- A granite base rests on four of these, one over each air spring; 7,350 N on each.
- Heights count from the top of the spring's housing, at mid float.
- Base: underside at 34, with a locating hole of diameter 32, 12 deep, on the spring's axis.
- Below, a pendulum post carries the part: diameter 19.9, top at 29, with an M10 thread 20 deep in its end.
- Round the post is a fixed ring: a flat at height 12 out to radius 127, and a lip of outer radius 107 that rises to 21. With the air off the part must come to rest on the flat after 4 down; the lip must stop it after 4 sideways.
- The piston's collar, up to radius 71, reaches 21.6 and rises and falls with the part.
- Indoors, clean, 20 °C. Yearly need: 48.

The plate has two load paths. Afloat, the stone bears down close round the post, and the 8 mm plate passes the load inward: at most 7,350 / (π x 18 x 5) = 26 N/mm² of shear where 5 mm is left under the screw's head. With the air off, a rim from radius 111 to 125 stands on the fixed ring and carries the stone directly above it, so the plate hardly bends.

The rim's underside lies at 16 mm, 4 above the ring's flat. Its inner wall keeps 4 mm from the lip and stops the sway. The ceiling at 26 mm still clears the lip by 1 mm after landing.

A socket 3 mm deep centres the plate on the post. On top, a spigot of diameter 30 finds the hole in the stone with 1 mm of play all round. The M10 screw's head sits inside the spigot and stands 10 mm above the plate, within the hole's 12.

It is turned in two set-ups from a slice of 6061 bar.

The part in CadQuery (millimetres):

```python
"""Support plate. Without air its rim lands on the clamp ring."""

import cadquery as cq

CLEAR = {2: 2.4, 3: 3.4, 4: 4.5, 5: 5.5, 6: 6.6, 8: 9, 10: 11, 12: 13.5}
COUNTERBORE = {2: 4.4, 3: 6, 4: 8, 5: 9.5, 6: 11, 8: 14, 10: 18, 12: 20}
BASE_Z = 155
POT_H = 121
PENDULUM_D = 20
RING_T = 12
FLOAT = 4
SWAY = 4
LIP_R = (72, 107)
PLATE_R, PLATE_TOP, PLATE_T, PLATE_SOCKET, SPIGOT_R = 125, BASE_Z - POT_H, 8, 3, 15

recess, under, ceiling, top = LIP_R[1] + SWAY, RING_T + FLOAT, PLATE_TOP - PLATE_T, PLATE_TOP + 8

plate = (
    cq.Workplane("XZ")
    .polyline([(0, ceiling), (recess, ceiling), (recess, under), (PLATE_R, under), (PLATE_R, PLATE_TOP), (SPIGOT_R, PLATE_TOP),
               (SPIGOT_R, top - 2), (SPIGOT_R - 2, top), (0, top)])
    .close()
    .revolve(360, (0, 0), (0, 1))
)
socket = cq.Workplane("XY", origin=(0, 0, ceiling)).circle(PENDULUM_D / 2).extrude(PLATE_SOCKET)

result = (
    plate.cut(socket)
    .faces(">Z")
    .workplane(origin=(0, 0, top))
    .cboreHole(CLEAR[10], COUNTERBORE[10], top - PLATE_TOP)
)
```
